We need a reinforcement for the joint at the foot of a track frame's front leg. Leg and bottom tube are both 50.8 mm round steel tubes, the leg with a wall of 4.76 mm and the bottom tube with one of 3 mm, and their axes cross. On the side facing the front idler the angle between them is 121°, and that is the side to reinforce. Measured from the crossing, the leg is straight and free of other parts for 130 mm.

When the front idlers hit an obstacle, the joint is bent in the plane of the two tubes by up to 330 N·m, over and over. The frame lives in snow, mud and road salt and is coated after assembly. Quantity: 3,000 a year.

A bare joint puts all the bending into the weld round the leg's end, where the stress peaks. I want to carry part of it further up the leg, so I use a saddle: a channel folded from 2.66 mm S355 sheet, laser cut and welded on.

Inside it is 50.8 mm wide, so it fits over both tubes. The cheeks are 28 mm high, which brings their edges just past the leg's widest line, where a fillet weld has good access. They also run on down the sides of the bottom tube to 7 mm above its axis. The floor is notched to that tube's curve.

The saddle reaches 110 mm up the leg. Over that length 330 N·m becomes a force of 3 kN, which shears the two cheeks at only 3,000 / (2 × 2.66 × 28) = 20 MPa. Bending is the harder load: the cheeks alone would see 330,000 / (2 × 2.66 × 28² / 6) = 475 MPa, past the 355 MPa at which S355 yields, so they need the leg. Welded together, leg and saddle have a second moment of area of 276,000 mm⁴ about an axis 30.7 mm from the leg's far side, and 330 N·m bends them at 330,000 × 30.7 / 276,000 = 37 MPa, against 45 MPa in the bare leg. The peaks at the welds, which set the life under repeated blows, are higher and still have to be checked. The inside bend radius is 8 mm, three times the thickness, so the sheet folds without cracking.

The part in CadQuery (millimetres):

```python
"""Front gusset. x runs up the leg from the crossing of the axes, which lies at z = 25.4; the floor faces the front idler."""

from math import cos, radians, sin, sqrt
import cadquery as cq

TUBE_D = 50.8
TUBE_Z = 87
FRONT_SLOPE = 31
FRONT_RISE = 310
FRONT_BEND_X = -249
LEG_Y = -72
FRONT_FOOT, FRONT_KNEE = 108, (-172, 318)
SHEET = 2.66
GUSSET_H, GUSSET_R, GUSSET_LAP = 28, 8, 7
FRONT_GUSSET = 110
FIT = 0.2  # gap between the floor's notch and the bottom tube

TUBE_R = TUBE_D / 2


def world_polar(r, angle):
    return cq.Vector(r * cos(radians(angle)), 0, r * sin(radians(angle)))


FRONT_BEND = cq.Vector(FRONT_BEND_X, 0, TUBE_Z)
FRONT_IDLER = FRONT_BEND + world_polar(FRONT_RISE, 180 - FRONT_SLOPE)


def leg_shin(idler, at, uphill, knee):
    """A leg's direction from foot to knee, as its parts across and up the bottom tube."""
    along = world_polar(1, uphill)
    foot = idler - along * at
    shin = (cq.Vector(knee[0], LEG_Y, knee[1]) - foot).normalized()
    up = shin.dot(along)
    return sqrt(1 - up**2), up


FRONT_LEG = leg_shin(FRONT_IDLER, FRONT_FOOT, 180 - FRONT_SLOPE, FRONT_KNEE)


def channel(half, height, radius, thick, start, end):
    """A folded channel along x, open upward, with its floor's inside on z = 0."""

    def trough(grow):
        return (
            cq.Workplane("XY", origin=(start, 0, -grow))
            .box(end - start, 2 * (half + grow), height + grow, centered=(False, True, False))
            .edges("|X and <Z")
            .fillet(radius + grow)
        )

    return trough(thick).cut(trough(0))


def gusset_foot(leg):
    """Where a gusset's end meets the bottom tube, along the leg: the middle and the sides of its floor, and the root and the edge of its cheeks."""
    across, up = leg

    def along(rise, height):
        return (rise + (TUBE_R - height) * up) / across

    return (
        along(TUBE_R + FIT, 0),
        along(sqrt(TUBE_R**2 - (TUBE_R - GUSSET_R) ** 2) + FIT, 0),
        along(GUSSET_LAP, GUSSET_R),
        along(GUSSET_LAP, GUSSET_H),
    )


leg = FRONT_LEG
end = FRONT_GUSSET

middle, side, root, edge = gusset_foot(leg)

outline = (
    cq.Workplane("XZ")
    .polyline([
        (side, -SHEET),
        (side, GUSSET_R),
        (root, GUSSET_R),
        (edge, GUSSET_H),
        (end, GUSSET_H),
        (end, -SHEET),
    ])
    .close()
    .extrude(TUBE_D, both=True)
)

notch = (
    cq.Workplane("XY")
    .moveTo(side, GUSSET_R - TUBE_R)
    .threePointArc((middle, 0), (side, TUBE_R - GUSSET_R))
    .close()
    .extrude(SHEET, both=True)
)

result = (
    channel(TUBE_R, GUSSET_H, GUSSET_R, SHEET, min(root, edge), end)
    .intersect(outline)
    .cut(notch)
)
```
